- The right hand of a robot waiter, palm up under a tray. It should look like a hand, and holds a lit button with which guests send the robot away.
- Datum: the wrist, where the arm's shell ends, on the centre line of a 25 mm square steel tube that runs 120 mm on into the hand.
- The arm's shell is an oval there, 63 wide and 54 high outside, with a 3 mm wall.
- Two posts of 10 mm diameter rise from the tube, 23 and 103 mm ahead, to a flat tray carrier 31 mm above the centre line. They bear the tray and its dishes. When a guest leans on the tray's front corner, the carrier sinks by 2 to 3 mm over the fingertips.
- Button: 16 mm panel type facing forward, 20 mm toward the robot's middle and 17 mm up. Its 18 mm nut must be reachable before the carrier goes on.
- Two leads come out of the tube's end: the button's, and one for the tray's load cells, which rises through the palm to a 16 mm hole in the carrier, 145 mm ahead of the wrist and 4 mm outward.
- Guests touch it; wiped daily.
- 150 a year.

Fingers, a hollow inside and holes from three sides would need a costly mould, and 150 a year don't pay for one. I print it in PA12 powder, then fill and paint it.

The dishes' load goes past the hand through the posts, so I make the wall 2 mm. The palm stays 1 mm below the carrier, so that dishes alone don't load it. When a guest leans on the tray, the carrier can rest on the fingertips, which is to be tested. The posts pass through 10.3 mm holes.

A solid spigot, 10 mm long, goes into the arm's shell with about 1.5 mm of room. A 25.4 mm square hole through it sits on the tube and takes the adhesive. The posts keep the hand straight sideways, but the hole is only 12 mm long, and its 0.4 mm of play lets the fingertips sit up to 6 mm too low, or 4 mm too high, where the hand's floor meets the tube's end. So while the adhesive sets, a straight bar is clamped down on both posts and the palm is held up against it, with a 1 mm shim between them just ahead of the front post.

The button has a 16.2 mm hole in the fingertips' end face, 177 mm ahead of the wrist. A 48 x 50 mm window in the palm gives access to its nut and lets the load cells' lead up to the carrier, which hides it later. Two 7 mm holes beside the tube let the loose powder out. Three grooves, 0.8 mm deep, draw four fingers.

The model, in CadQuery:

```python
"""Right hand, drawn where it sits in the robot: the wrist's datum is at (-200, -265, 978), -Y is forward and Z is up."""

import math
import cadquery as cq

WALL = 3
BOND = 0.2                  # glue line
PANEL_HOLE = 16.2
ARM_X = 200
FOREARM_Z = 978
WRIST_Y = -265
HAND_TOP, HAND_TIP_Y, HAND_WALL = 1008, -442, 2
HAND_ROWS = [(WRIST_Y, 0, 63, 951, 1005, 2.7), (-300, 3, 68, 953, 1006, 2.8), (-340, 8, 80, 956, HAND_TOP, 3), (-385, 12, 83, 960, HAND_TOP, 3.4),
             (-420, 14, 78, 969, HAND_TOP, 3.6), (HAND_TIP_Y, 15, 68, 978, HAND_TOP, 3.6)]
FINGER_PITCH = 18
BUTTON_X, BUTTON_Z = 180, 995
TUBE = 25
TUBE_R = 3
ARM_TUBE_END = -385
TRAY_POST_Y = (-288, -368)
TRAY_POST_D = 10


def superellipse(angle, full):
    c, s = math.cos(angle), math.sin(angle)
    r = (abs(c) ** full + abs(s) ** full) ** (-1 / full)
    return r * c, r * s


def facing(x, y, z):
    """A workplane across Y whose own x and y are the robot's X and Z; it looks forward."""
    return cq.Workplane("XZ", origin=(x, y, z))


def oval(plane, width, height, full):
    points = [(width / 2 * c, height / 2 * s) for c, s in (superellipse(k * math.pi / 12, full) for k in range(24))]
    return plane.spline(points, periodic=True, makeWire=True)


def hand_skin(wall=0):
    sections = [oval(facing(ARM_X - shift, y, (low + top) / 2), width - 2 * wall, top - low - 2 * wall, full).val()
                for y, shift, width, low, top, full in HAND_ROWS]
    hand = cq.Workplane(obj=cq.Solid.makeLoft(sections))
    if wall:
        middle = (ARM_X, (WRIST_Y + HAND_TIP_Y) / 2, FOREARM_Z)
        hand = hand.intersect(cq.Workplane("XY", origin=middle).box(200, WRIST_Y - HAND_TIP_Y - 2 * wall, 200))
    return hand


def make_left_hand():
    """Palm up, with the lit button in the fingertips' end face."""
    _, _, width, low, top, full = HAND_ROWS[0]
    spigot = oval(facing(ARM_X, WRIST_Y, FOREARM_Z), width - 2 * WALL - 3, top - low - 2 * WALL - 3, full - 0.2).extrude(-10)
    fingers_x = ARM_X - HAND_ROWS[-2][1]
    grooves = (
        cq.Workplane("XY", origin=(fingers_x, HAND_TIP_Y + 30, low))
        .rarray(FINGER_PITCH, 1, 3, 1)
        .box(2.5, 90, 2 * (BUTTON_Z - 12 - low))
        .cut(hand_skin(0.8))
    )
    # open under the carrier, for the button's nut
    opening = (
        cq.Workplane("XY", origin=(fingers_x, (HAND_TIP_Y + ARM_TUBE_END) / 2 + 1, HAND_TOP + 1))
        .placeSketch(cq.Sketch().rect(48, 50).vertices().fillet(6))
        .extrude(-10)
    )
    socket = (
        facing(ARM_X, WRIST_Y, FOREARM_Z)
        .placeSketch(cq.Sketch().rect(TUBE + 2 * BOND, TUBE + 2 * BOND).vertices().fillet(TUBE_R + BOND))
        .extrude(12, both=True)
    )
    drains = (                                                  # the powder runs out
        facing(ARM_X, WRIST_Y, FOREARM_Z)
        .pushPoints([(-19, 0), (19, 0)])
        .circle(3.5)
        .extrude(12, both=True)
    )
    posts = (
        cq.Workplane("XY", origin=(ARM_X, 0, HAND_TOP + 1))
        .pushPoints([(0, y) for y in TRAY_POST_Y])
        .circle(TRAY_POST_D / 2 + 0.15)
        .extrude(-13)
    )
    button = facing(BUTTON_X, HAND_TIP_Y, BUTTON_Z).circle(PANEL_HOLE / 2).extrude(-2 * HAND_WALL)
    return (
        hand_skin()
        .faces("<Y").edges().fillet(3)
        .cut(grooves)
        .union(spigot)
        .cut(hand_skin(HAND_WALL))
        .cut(opening)
        .cut(socket)
        .cut(drains)
        .cut(posts)
        .cut(button)
    )


left = make_left_hand()

result = left.mirror("YZ")
```
